A sliding armrest is a flat box, and this lower half closes it round a fixed head whose underside is 3 mm above the box's own; the head's neck, 22 mm wide, comes up through this part from 44 mm behind to 54.7 ahead of the middle, and must stop the box after 20 mm each way. The upper half, of PP-GF30, is 230 × 48 mm with 14 mm corners and meets this one 6 mm up; there it has a groove 4.3 mm deep with an outer wall of 225 × 43 mm, widened to 225.8 × 43.8 over the first 0.5 mm to locate a tongue, and, from 2.5 mm up, an inner wall of 221.6 × 39.6. A person leaning on one end with 750 N bends the box and presses this half up against the head with some 200 N. The yearly need is 60,000.

The load needs a joint that holds all round, and the groove invites a welded tongue. That settles the material: PP-GF30, the same as the upper half, since unlike plastics don't weld well.

The tongue is moulded 0.3 mm too wide on each flank and 3.5 mm tall. Ultrasound melts the flanks as it sinks in, until the seam's faces meet. The melt goes into the 0.8 mm left above it, so the finished tongue fills the groove.

The floor is 3 mm thick, up to the head. Its slot is 23 mm wide, 0.5 clear of the neck on each side, and runs from 64 behind the middle to 74.7 ahead. Its ends are therefore the travel stops, and no other part is needed. The outside continues the upper half's, with a small chamfer at the seam to hide any mismatch.

CAD program (build123d, mm):

```python
"""Pad retainer. The pad's lower half, which closes it to a box. The ends of its slot stop the mount's neck."""

from math import radians, tan
from build123d import *

TUBE_R = 8
FLOAT = 0.5
PAD_L, PAD_T, PAD_R, PAD_SEAM, PAD_EDGE = 230, 12, 14, 6, 2.5
PAD_W, PAD_WALL, PAD_ROOF, PAD_STEP = 48, 4.5, 3.5, 2
WELD_TIGHT, WELD_LEAD, WELD_DEPTH, FLASH_TRAP = 0.3, 0.5, 3, 0.8  # shear joint: interference a flank, lead-in, collapse, and room for the melt
PAD_X = 22
NECK = [((-16, 8), (16, -8), 21), ((-19, 12), (35, 8), 21.4), ((-22, 15), (74, 13), 21.8), ((-22, 18.5), (77, 18.5), 22)]  # rear, front, width
TRAVEL = 40
RETAINER_T = 3


def slope(angle):
    return tan(radians(angle))


PAD_ROOM = (PAD_L - 2 * PAD_WALL, PAD_W - 2 * PAD_WALL, PAD_R - PAD_WALL)


def oval(plane, w, t, r, x=0):
    with BuildSketch(plane) as section:
        with Locations((x, 0)):
            RectangleRounded(w, t, r)
    return section.sketch.face()


def skin(*faces, ruled=True):
    return Solid.make_loft([face.outer_wire() for face in faces], ruled)


def tapered(plane, w, t, r, length, draft=0.5, x=0):
    """A rounded bar that narrows away from the plane; it widens if the draft is negative."""
    less = 2 * abs(length) * slope(draft)
    return skin(oval(plane, w, t, r, x), oval(plane.offset(length), w - less, t - less, r - less / 2, x))


def pad_half(height):
    """The outside of one half of the pad, from the seam up or down."""
    with BuildPart() as half:
        add(tapered(Plane.XY.offset(PAD_SEAM), PAD_L, PAD_W, PAD_R, height, 1))
        seam, face = half.edges().group_by(Axis.Z)[::2 if height > 0 else -2]
        fillet(face, PAD_EDGE)
        chamfer(seam, FLOAT)
    return half.part


def round_room(z, out, height, draft):
    """The outline of the room inside the pad, moved out by so much."""
    length, width, r = PAD_ROOM
    return tapered(Plane.XY.offset(z), length + 2 * out, width + 2 * out, r + out, height, draft)


def pad_hollow():
    """The room under the pad's roof, with a groove all round for the retainer's tongue."""
    roof = round_room(RETAINER_T, WELD_TIGHT, PAD_T, -1).split(Plane.XY.offset(PAD_T - PAD_ROOF))
    return round_room(PAD_SEAM, PAD_STEP, WELD_LEAD + WELD_DEPTH + FLASH_TRAP, 1) - roof


welded = True

# The tongue is moulded wider than the pad's groove. Its flanks melt until the lands at the seam meet, and the melt fills the groove's top
rear, front = NECK[-1][0][0] - TRAVEL / 2 - PAD_X, NECK[-1][1][0] - 0.3 + TRAVEL / 2 - PAD_X
with BuildPart() as retainer:
    add([pad_half(-PAD_SEAM), round_room(PAD_SEAM, PAD_STEP + WELD_TIGHT, WELD_LEAD, 1)])
    add(pad_hollow() if welded else round_room(PAD_SEAM, PAD_STEP + WELD_TIGHT, WELD_LEAD + WELD_DEPTH, 1))
    add(round_room(RETAINER_T, 0, PAD_T - PAD_ROOF - RETAINER_T if welded else PAD_T, -1), mode=Mode.SUBTRACT)
    with BuildSketch():
        with Locations(((rear + front) / 2, 0)):
            RectangleRounded(front - rear, NECK[-1][2] + 1, TUBE_R - 1)
    extrude(amount=RETAINER_T, mode=Mode.SUBTRACT)

result = retainer.part
```
